Each end of a small air tank is closed by one of these. The tank's wall is a 304 stainless tube, 101.6 mm outside and 2 mm thick, and the end is butt-welded to it. In the middle it takes a turned fitting, also welded: a 39.8 mm spigot with a shoulder 48 or 50 mm wide that needs a flat seat. One fitting leads to a valve, the other closes the top. The height from the weld to that seat is limited to 24 mm. Working pressure is up to 7 bar, released at every shot, so the load comes and goes. With two in a tank and 20 tanks a year, that makes 40.

The head must turn from tube to flat seat without a sharp corner, because a corner would take the bending at every shot. An inside radius of 20 mm does this. With the 2 mm wall it uses 22 of the 24 mm of height, and the last 2 mm are a straight edge that lines up with the tube for the butt weld.

That leaves a flat 57.6 mm across, enough for the 50 mm shoulder. Taken as a plain clamped disc, it sees 0.75 x 0.7 x 28.8² / 2² = 109 MPa at 7 bar, about half the yield of 304, and the fitting's shoulder stiffens it. The radius itself is not covered by that sum, so a pressure test has to prove it. A 40 mm hole takes the spigot.

The head is spun from 304 sheet over a mandrel. Forty a year do not pay for a deep-drawing die.

CAD program (CadQuery, mm):

```python
"""Tank head."""

import cadquery as cq

TANK_D = 101.6
TANK_WALL = 2
HEAD_H = 24
KNUCKLE = 20
HEAD_HOLE = 40

result = (
    cq.Workplane("XY")
    .circle(TANK_D / 2)
    .extrude(HEAD_H)
    .faces("<Z")
    .edges()
    .fillet(KNUCKLE + TANK_WALL)
    .faces(">Z")
    .shell(-TANK_WALL)
    .faces("<Z")
    .workplane(origin=(0, 0, 0))
    .hole(HEAD_HOLE)
)
```
